A soft TPU tube in a pool cleaner is pushed onto a hard pipe. Left alone, the tube's end would stretch and let the pipe slip out. Please design what stops it from stretching.

The tube's end has an outside groove, 31.4 mm in diameter and 6 mm wide, between shoulders of 34 and 33.6 mm. The pipe goes in afterwards; it is 26.6 mm across in a 26 mm hole, with a bead 0.3 mm higher that must pass under your part by hand. We expect 40 to 85 N for that, in either direction. The surrounding housing has a 44 mm bore.

The part stays under load in chlorinated water for its whole life, and the owner refits it without tools when the soft tube is changed. 30,000 a year.

A closed ring does this with no fastener: the soft end folds enough to let it over the 33.6 mm shoulder while the pipe is out. It carries hoop tension all its life in chlorine, which rules out acetal, so I use PP.

The bore is 31.9 mm, 0.25 mm a side larger than the empty groove. The pipe then widens the tube's hole by 0.3 mm a side; the soft wall thins as it stretches, so the groove's floor grows by only about 0.25 mm a side, and tube and ring just meet. A tighter bore would make the bead harder to pass; a looser one would let the end stretch.

The ring fills the groove's 6 mm. Its wall is 2 mm, which leaves about 4 mm to the housing. Both inner edges are eased so that they do not cut the soft tube. It is a simple two-plate moulding.

CAD program (build123d, mm):

```python
"""Retaining ring."""

from build123d import *

RING_GROOVE_R = 15.7
RING_L = 6
RING_T = 2
RING_PLAY = 0.25


def section(points, base=0):
    """Half section of a round piece from (radius, station) corners; the piece's origin lies at station base."""
    with BuildSketch(Plane.XZ) as half:
        with BuildLine():
            Polyline([(r, s - base) for r, s in points], close=True)
        make_face()
    return half.sketch


bore = RING_GROOVE_R + RING_PLAY
with BuildPart() as ring:
    revolve(section([(bore + 0.4, 0), (bore + RING_T + 0.1, 0), (bore + RING_T, RING_L), (bore + 0.4, RING_L), (bore + 0.05, RING_L - 0.4), (bore, 0.4)]), Axis.Z)

result = ring.part
```
